A furnace exhaust tube needs an end flange for its pump line. The mating side is ISO-K 80 to ISO 1609, and customers may use either claw clamps or a loose bolt ring with a retaining wire.

Use the seal face as datum. The tube comes in square from behind, on the same axis. It is stainless 304L, 76.1 mm outside with a 1.6 mm wall, and can be cut to any length. Don't narrow its 72.9 mm bore.

Under vacuum the line presses on the face with 650 N, and its weight adds 200 N across it. Silane, phosphine and hydrogen pass through at up to 150 °C. The joint to the tube must be leak tight, with no gap open to the vacuum. Plan for 60 a year.

ISO 1609 settles the mating side: 110 mm outside, 12 mm thick, with a recess 83 mm across and 4.5 mm deep for the centring ring. The back has a claw groove from 95 to 105 mm diameter, 2 mm deep. A half-round groove of 1.5 mm radius in the rim, 5 mm behind the face, takes the loose ring's wire.

The free choice is the joint to the tube. A socket 76.7 mm across and 6 mm deep from the back leaves a lip 12 - 6 - 4.5 = 1.5 mm thick in front of the tube's end, thinning to 0.5 mm at its rounded inner edge. With the 1.6 mm tube wall, it gives the inside weld two thin edges to join. The socket's gap stays open to the air behind.

The flange is 304L, like the tube, and is turned from bar in two chuckings. Its bore is 72.9 mm, flush with the tube, with a 1 mm radius at the mouth.

The part in FreeCAD (millimetres):

```python
"""Port flange. ISO-K 80: back on z = 0, seal face up."""

import math

import FreeCAD as App
import Part
from FreeCAD import Vector

FIT = 0.6  # play of the welded socket on the diameter, for raw tube
TUBE_D, TUBE_WALL = 76.1, 1.6
TUBE_BORE = TUBE_D - 2 * TUBE_WALL
PORT_D, PORT_T = 110, 12
RECESS_D, RECESS_DEPTH = 83, 4.5  # takes the centring ring
CLAW_D, CLAW_W, CLAW_DEPTH = 95, 5, 2  # inside diameter, width and depth of the claw groove
WIRE_D, WIRE_AT = 3, 5  # half-round rim groove for a loose bolt ring's retaining wire, and its middle from the face
PORT_EDGE, PORT_BLEND = 0.3, 1  # chamfers, and the radius at the bore's mouth
PORT_SOCKET_D, PORT_SOCKET = TUBE_D + FIT, 6  # leaves a weld lip as thin as the tube


def circles(shape, d, z):
    """The circular edges of diameter d at height z."""
    return [
        e for e in shape.Edges
        if abs(e.CenterOfMass.z - z) < 1e-3 and abs(e.Length - math.pi * d) < 1e-3
    ]


floor = PORT_T - RECESS_DEPTH

flange = Part.makeCylinder(PORT_D / 2, PORT_T)
flange = flange.cut(Part.makeCylinder(TUBE_BORE / 2, PORT_T))
flange = flange.cut(Part.makeCylinder(RECESS_D / 2, RECESS_DEPTH, Vector(0, 0, floor)))
flange = flange.makeChamfer(
    PORT_EDGE,
    circles(flange, PORT_D, PORT_T) + circles(flange, RECESS_D, PORT_T) + circles(flange, PORT_D, 0),
)
flange = flange.makeFillet(PORT_BLEND, circles(flange, TUBE_BORE, floor))
flange = flange.cut(Part.makeCylinder(PORT_SOCKET_D / 2, PORT_SOCKET))

claw_groove = Part.makeCylinder(CLAW_D / 2 + CLAW_W, CLAW_DEPTH).cut(
    Part.makeCylinder(CLAW_D / 2, CLAW_DEPTH)
)
wire_groove = Part.makeTorus(PORT_D / 2, WIRE_D / 2, Vector(0, 0, PORT_T - WIRE_AT))
flange = flange.cut(claw_groove).cut(wire_groove)

result = flange
Part.show(result)
```
